We need the ring that holds the main bearing on the fixed base of a rotary platform. Heights are from the base's outer step, which is 203 mm across.

- A spigot of 175.96 mm rises to 3 mm. A loose spacer of 175.9 mm lies on it up to 10 mm, then the bearing's outer ring, 176 mm, up to 18 mm. That ring, 170.4 mm inside, may be 0.12 mm under width and must still be clamped.
- A worm wheel turns above. Its rim, 185 mm inside, comes down to 17 mm. Its dust seal, 177 mm across, runs on this part at 21 mm.
- A guard's lip rests on it at 12 mm, with four M3 screws on 192 mm.

The worm pushes the bearing sideways with 0.6 kN. The part must come off without prying when seals are changed. The base is 304L, and all is baked at 150 °C. Sixty a year.

One bore of 176 mm takes spigot, spacer and bearing, so the bearing is centred straight from the base and its side load goes into the spigot.

A lip 3 mm thick and 171 mm inside presses on the outer ring only. The underside stands 0.2 mm off the base's step, so even a bearing 0.12 mm under width is still nipped by 0.08 mm. Seat, lip and underside are turned in one chucking, because together they set that nip.

Above the guard's seat the wall narrows to 183 mm, which leaves 1 mm inside the wheel's rim. The wall's flat top is the dust seal's track.

Eight M4 screws hold the flange to the base. Their heads are sunk 4.5 mm, since the guard's lip lies over most of them. Two M5 threads take jacking screws, which push the ring off its close-fitting spigot.

The material is 304, so the ring grows with the base in a bake.

CAD program (CadQuery, mm):

```python
"""Outer retainer. The bearing's housing: one bore takes the base's spigot, the spacer and the outer ring.

Its underside lies on z = 0, 0.2 above the base's outer step. Heights named _H count from the base's lower face, 17 below that step.
"""

from math import radians, tan
import cadquery as cq


class Screw:
    def __init__(self, d, length, tapped=None):  # thread diameter, length, depth of the thread in a blind hole
        self.d, self.length, self.tapped = d, length, tapped


CF100_BOLTS = 16
RETAINER_SCREW = Screw(4, 14, 8)
JACK_SCREW = Screw(5, 10)
GUARD_SCREW = Screw(3, 8, 6.5)
PITCH = {2: 0.4, 2.5: 0.45, 3: 0.5, 4: 0.7, 5: 0.8, 6: 1, 8: 1.25, 10: 1.5}
TAP_DRILL = {2: 1.6, 2.5: 2.05, 3: 2.5, 4: 3.3, 5: 4.2, 6: 5, 8: 6.8, 10: 8.5}
CLEAR = {2: 2.4, 2.5: 2.9, 3: 3.4, 4: 4.5, 8: 8.4}
COUNTERBORE = {3: 6, 4: 8, 8: 14}
DRILL_POINT = 140
EDGE = 0.5  # chamfer of edges and lead-ins
BASE_D = 203
BASE_STEP_H = 17
BOLT_STEP = 360 / CF100_BOLTS
INNER_PORT_ANGLE = -92
BASE_BOLT_ANGLE = INNER_PORT_ANGLE - BOLT_STEP / 2  # midway between two pump passages in the base, which the screw holes must miss
BEARING_D = 176
BEARING_W = 8
BEARING_H = 27
BEARING_TOP_H = BEARING_H + BEARING_W
OUTER_SHOULDER_D = 171
NIP = 0.2  # the retainer stands this far off the base's step, so that it clamps even a bearing ring 0.12 under width
RETAINER_H = BASE_STEP_H + NIP
RETAINER_FLANGE_H, RETAINER_TOP_H, RETAINER_WALL_D = 29, 38, 183
RETAINER_CIRCLE, RETAINER_SCREWS = 192, 8
RETAINER_SCREW_SUNK = RETAINER_SCREW.d + EDGE
JACK_ANGLE = BASE_BOLT_ANGLE + 5 * BOLT_STEP
GUARD_SCREWS, GUARD_SCREW_ANGLE = 4, -24


def turned(*points):
    """A turned piece through points (radius, z)."""
    return cq.Workplane("XZ").polyline(points).close().revolve(360, (0, 0, 0), (0, 1, 0))


def tapped(screw):
    """A blind tapped hole, drilled two pitches deeper than its thread."""
    drill = TAP_DRILL[screw.d] / 2
    depth = screw.tapped + 2 * PITCH[screw.d]
    return turned((0, 0), (screw.d / 2, 0), (screw.d / 2, -screw.tapped), (drill, -screw.tapped),
                  (drill, -depth), (0, -depth - drill / tan(radians(DRILL_POINT / 2))))


rim, wall, seat, lip = BASE_D / 2, RETAINER_WALL_D / 2, BEARING_D / 2, OUTER_SHOULDER_D / 2
flange, under, top = (height - RETAINER_H for height in (RETAINER_FLANGE_H, BEARING_TOP_H, RETAINER_TOP_H))
flange_plane = cq.Workplane("XY", origin=(0, 0, flange))

guard_hole = tapped(GUARD_SCREW).val()
guard_holes = (
    flange_plane
    .polarArray(RETAINER_CIRCLE / 2, GUARD_SCREW_ANGLE, 360, GUARD_SCREWS)
    .eachpoint(lambda loc: guard_hole.moved(loc), True)
)

retainer = (
    turned((seat + EDGE, 0), (rim - EDGE, 0), (rim, EDGE), (rim, flange - EDGE), (rim - EDGE, flange), (wall, flange),
           (wall, top - EDGE), (wall - EDGE, top), (lip, top), (lip, under), (seat, under), (seat, EDGE))
    .copyWorkplane(flange_plane)
    .polarArray(RETAINER_CIRCLE / 2, BASE_BOLT_ANGLE, 360, RETAINER_SCREWS)
    .cboreHole(CLEAR[RETAINER_SCREW.d], COUNTERBORE[RETAINER_SCREW.d], RETAINER_SCREW_SUNK)
    .polarArray(RETAINER_CIRCLE / 2, JACK_ANGLE, 360, 2)  # tapped, jacking screws
    .hole(JACK_SCREW.d)
    .cut(guard_holes)
)

result = retainer
```
